Lower housing of a desktop microphone: it holds the electronics and screens them from hum. Datum: the body's axis at pivot height.

- Above: a metal collar, 64 mm across, meets it 2 mm down. The collar's 62 mm bore is open up to the pivot level.
- Each side: a collar ear, its back flat and about 30.5 mm out. It is 14 mm round at the pivot, with a 7.8 mm tail 2.8 mm rearward and 10.2 mm down, for an M2.5 countersunk screw.
- Front: a control panel, 39 mm wide, slides in from above. Its half-round end is centred 34 mm down.
- Rear: a socket plate, 15 × 33 mm with 3.5 mm corners, centred 29.5 mm down.
- Inside: a chassis stands 64.5 mm down on two ST2.2 screws, 5.5 mm fore and aft and 13.7 mm to the far side. A deck, 55.4 mm across its flats, lies 4 mm down.
- The control board's back is 17.4 mm forward and ends 55.5 mm down; knobs push it with 50 N.
- Below: a 5/8 inch, 27 boom thread.
- 50,000 a year.

Screening and a boom thread both call for metal, so this is an aluminium die casting, skimmed at the rim, drilled, tapped and painted.

The side walls grow from 2.3 mm at the seam to about 2.7 mm where the bottom's curve begins, because the inside is drafted more than the outside. The floor is 4 mm thick in the middle and thins to about 2.1 mm at its edge, where the outside curves up. A boss carries the thread to 12 mm deep, with at least 2 mm of metal round it.

A lip, 2 mm high, enters the collar's bore with 0.15 mm of play and centres it. Two inner ribs take the side screws, and the deck rests on their tops. Their tapped holes lie 0.1 mm low, so the screws' cones pull the collar down onto the seam.

Two pegs rise from the floor to 0.15 mm behind the control board's lower edge, and stop it when a knob is pushed. The front notch is open at the top, so the panel slides down into it. The chassis screws' heads lie 0.6 mm above the lowest plane, clear of a boom arm's end face.

The model, in FreeCAD:

```python
"""Shell."""

import FreeCAD as App
import Part
from FreeCAD import Vector
from math import acos, cos, radians, sin, tan

EAR_D = 14
EAR_Y = 33.6
NUT_Y = 30.4
BODY_R, SEAM_Z, BOTTOM_Z, CORNER_R, TAPER, SEAT_D = 32, -2, -68.5, 20, 0.7, 34
ROOM_R, FLOOR_Z, FLOOR_R, ROOM_CORNER, ROOM_TAPER = 29.7, -64.5, 19.5, 15.5, 1.2
WALL = 2
DRAFT = 1
PLAY = 0.15
ROOT = 0.5
BLEND = 0.8
RIM_T = 0.5
LIP_T, REBATE_R, REBATE_L, LUG_W, LUG_T, LUG_TOP, LUG_THREAD = 1.2, 31, 18, 6, 3.6, -6, 2.5
TAIL_X, TAIL_Z, TAIL_D, DRAWBORE = 2.8, -10.2, 7.8, 0.1
PANEL_R, PANEL_Z = 19.5, -34
NOTCH_BACK = 6
PEG_X = -15.8
PEG_Y = 5.5
PEG_H = 12
BOOM_D = 25.4 * 5 / 8
BOOM_DRILL = 15
BOOM_DEPTH = 12
PORT_Z = -29.5
PORT_W = 15
PORT_H = 33
PORT_R = 3.5
PORT_BACK = 26
KNOB_BACK = 27.5
DECK_Z = -4
DECK_Y = 27.7
CHASSIS_Y = 13.7
POST_X = 5.5
CLEAR_D = 2.5
SINK = 0.6
POSTS = [(-POST_X, CHASSIS_Y), (POST_X, CHASSIS_Y)]


def run(height, angle=DRAFT):
    """How far a wall leans over its height."""
    return height * tan(radians(angle))


def outline(points, radii):
    """A closed wire through points, round where a point has a radius."""
    corners = []
    for i, (p, r) in enumerate(zip(points, radii)):
        if not r:
            corners.append([p])
            continue
        a = (points[i - 1] - p).normalize()
        b = (points[(i + 1) % len(points)] - p).normalize()
        half = a.getAngle(b) / 2
        reach = r / tan(half)
        middle = p + (a + b).normalize() * (r / sin(half) - r)
        corners.append([p + a * reach, middle, p + b * reach])
    edges = []
    for i, corner in enumerate(corners):
        edges.append(Part.LineSegment(corners[i - 1][-1], corner[0]).toShape())
        if len(corner) == 3:
            edges.append(Part.Arc(*corner).toShape())
    return Part.Wire(edges)


def rounded(width, height, r):
    """A rectangle with round corners."""
    x, y = width / 2, height / 2
    points = [Vector(-x, -y, 0), Vector(x, -y, 0), Vector(x, y, 0), Vector(-x, y, 0)]
    return outline(points, [r] * 4)


def flared(width, height, r, depth):
    """A block with round corners that widens with the draft along z."""
    grow = run(abs(depth))
    end = rounded(width + 2 * grow, height + 2 * grow, r + grow)
    return Part.makeLoft(
        [rounded(width, height, r), end.translated(Vector(0, 0, depth))], True, True
    )


def turned(points, corner, r):
    """A solid turned from its half section, one corner of which is round."""
    half = outline([Vector(x, 0, z) for x, z in points], [r if p == corner else 0 for p in points])
    return Part.Face(half).revolve(Vector(0, 0, 0), Vector(0, 0, 1), 360)


def ear(gap=0):
    """The outline of a pivot boss, whose tail takes a collar screw, less gap all round."""
    r, tail_r = EAR_D / 2 - gap, TAIL_D / 2 - gap
    tail = Vector(TAIL_X, 0, TAIL_Z)
    along = Vector(tail).normalize()
    across = Vector(along.z, 0, -along.x)
    angle = acos((r - tail_r) / tail.Length)
    a = along * cos(angle) + across * sin(angle)
    b = along * cos(angle) - across * sin(angle)
    return Part.Wire([
        Part.Arc(a * r, along * -r, b * r).toShape(),
        Part.LineSegment(b * r, tail + b * tail_r).toShape(),
        Part.Arc(tail + b * tail_r, tail + along * tail_r, tail + a * tail_r).toShape(),
        Part.LineSegment(tail + a * tail_r, a * r).toShape(),
    ])


def cup(r, bottom, corner, taper, gap):
    """A tapering solid under the seam with a round corner, less gap all round."""
    foot = (r - gap - run(SEAM_Z - bottom - gap, taper), bottom + gap)
    return turned([(0, SEAM_Z), (0, bottom + gap), foot, (r - gap, SEAM_Z)], foot, corner - gap)


def skin():
    return cup(BODY_R, BOTTOM_Z, CORNER_R, TAPER, 0)


def room(gap=0):
    return cup(ROOM_R, FLOOR_Z, ROOM_CORNER, ROOM_TAPER, gap)


def lip():
    """Stands on shell and panel; it centres the collar and carries the mesh."""
    lean = run(-SEAM_Z, 2 * DRAFT)
    section = Part.makePolygon([
        Vector(ROOM_R, 0, SEAM_Z),
        Vector(ROOM_R + LIP_T, 0, SEAM_Z),
        Vector(ROOM_R + LIP_T - lean, 0, 0),
        Vector(ROOM_R + lean, 0, 0),
        Vector(ROOM_R, 0, SEAM_Z),
    ])
    return Part.Face(section).revolve(Vector(0, 0, 0), Vector(0, 0, 1), 360)


def rebate(top):
    """The room under the collar for the lip; it is flat behind the ears."""
    grow = run(REBATE_L + RIM_T + PLAY)
    r = REBATE_R + grow
    y = NUT_Y + grow
    lean = run(REBATE_L + top)
    section = Part.makePolygon([
        Vector(-2 * r, -y, -REBATE_L),
        Vector(-2 * r, y, -REBATE_L),
        Vector(-2 * r, y - lean, top),
        Vector(-2 * r, lean - y, top),
        Vector(-2 * r, -y, -REBATE_L),
    ])
    flats = Part.Face(section).extrude(Vector(4 * r, 0, 0))
    return Part.makeCone(r, r - lean, REBATE_L + top, Vector(0, 0, -REBATE_L)).common(flats)


def notch_section(r, at, top):
    """The panel's U at one x."""
    y, z = r * cos(radians(DRAFT)), PANEL_Z - r * sin(radians(DRAFT))
    top_y = y + run(top - z)
    left, right = Vector(at, -y, z), Vector(at, y, z)
    top_left, top_right = Vector(at, -top_y, top), Vector(at, top_y, top)
    return Part.Wire([
        Part.Arc(left, Vector(at, 0, PANEL_Z - r), right).toShape(),
        Part.LineSegment(right, top_right).toShape(),
        Part.LineSegment(top_right, top_left).toShape(),
        Part.LineSegment(top_left, left).toShape(),
    ])


def notch(r, top=WALL):
    """The panel's U, run through the front of the body."""
    r += run(KNOB_BACK - NOTCH_BACK)
    back = notch_section(r, -NOTCH_BACK, top)
    front = notch_section(r - run(BODY_R), -NOTCH_BACK - BODY_R, top)
    return Part.makeLoft([back, front], True, True)


def pointed(d, height):
    """A drafted round that ends like a drill."""
    r = d / 2 - run(height, 2.5)
    return turned([(0, 0), (d / 2, 0), (r, height), (0, height + run(r, 31))], (r, height), 1)


def rib_foot(edge):
    """Whether an edge is where a rib meets the wall of the room, below the deck."""
    at = edge.CenterOfMass
    on_wall = abs(at.y) > 28 and at.z < DECK_Z - 1
    in_corner = abs(at.y) > 20 and at.z < FLOOR_Z + ROOM_CORNER + 4
    return on_wall or in_corner


def shell_casting():
    # take the collar screws and carry the deck
    rib = flared(LUG_W, 2 * LUG_T, 1, FLOOR_Z - DECK_Z)
    ribs = [
        rib.translated(Vector(TAIL_X, y, DECK_Z)).common(room(-ROOT)) for y in (-ROOM_R, ROOM_R)
    ]
    # take the collar's ears, whose tails lie on their floors
    pocket = (
        Part.Face(ear(-PLAY))
        .translated(Vector(0, -DECK_Y, 0))
        .extrude(Vector(0, DECK_Y - EAR_Y, 0))
        .cut(rebate(LUG_TOP))
    )
    pockets = [pocket, pocket.mirror(Vector(0, 0, 0), Vector(0, 1, 0))]
    # seam round the seat, where a stand's lock ring bears on metal
    seam = Part.makeTorus(SEAT_D / 2, 0.35, Vector(0, 0, BOTTOM_Z + 0.7))
    port = (
        flared(PORT_H, PORT_W, PORT_R, BODY_R - PORT_BACK)
        .rotated(Vector(0, 0, 0), Vector(0, 1, 0), 90)
        .translated(Vector(PORT_BACK, 0, PORT_Z))
    )

    shell = skin().cut(seam).cut(room())
    # flat floor for the chassis
    shell = shell.cut(Part.makeCone(FLOOR_R, FLOOR_R + 1, 3, Vector(0, 0, FLOOR_Z)))
    shell = shell.fuse(ribs).removeSplitter()
    shell = shell.makeFillet(BLEND, [edge for edge in shell.Edges if rib_foot(edge)])
    shell = shell.fuse(lip()).cut(notch(PANEL_R)).cut(pockets).cut(port)

    # boss for the stand thread
    boss_d = BOOM_D + 5.2
    boss = pointed(boss_d, BOOM_DEPTH - 3).translated(Vector(0, 0, FLOOR_Z))
    shell = shell.fuse(boss).removeSplitter()
    reach = boss_d / 2 + 0.5
    foot = App.BoundBox(-reach, -reach, FLOOR_Z - 0.1, reach, reach, FLOOR_Z + 0.1)
    shell = shell.makeFillet(BLEND, [edge for edge in shell.Edges if foot.isInside(edge.BoundBox)])
    shell = shell.cut(pointed(BOOM_DRILL - 0.5, BOOM_DEPTH).translated(Vector(0, 0, BOTTOM_Z)))

    # back the control board against a push on the knobs
    pegs = [Part.makeCone(1.9, 1.3, PEG_H, Vector(PEG_X, y, FLOOR_Z)) for y in (-PEG_Y, PEG_Y)]
    return shell.fuse(pegs)


shell = shell_casting().cut(Part.makeCylinder(BOOM_D / 2, BOOM_DEPTH, Vector(0, 0, BOTTOM_Z)))
# for ISO 7050 ST2.2
sink_r = 1.9 + SINK
for x, y in POSTS:
    at = Vector(x, y, BOTTOM_Z)
    shell = shell.cut(Part.makeCylinder(CLEAR_D / 2, FLOOR_Z - BOTTOM_Z, at))
    shell = shell.cut(Part.makeCone(sink_r, 0, sink_r, at))
# lie low, so that the screws' cones draw the seam shut
for y, inward in ((-BODY_R, 1), (BODY_R, -1)):
    at = Vector(TAIL_X, y, TAIL_Z - DRAWBORE)
    shell = shell.cut(Part.makeCylinder(LUG_THREAD / 2, 2 * LUG_T, at, Vector(0, inward, 0)))

result = shell.removeSplitter()
Part.show(result)
```
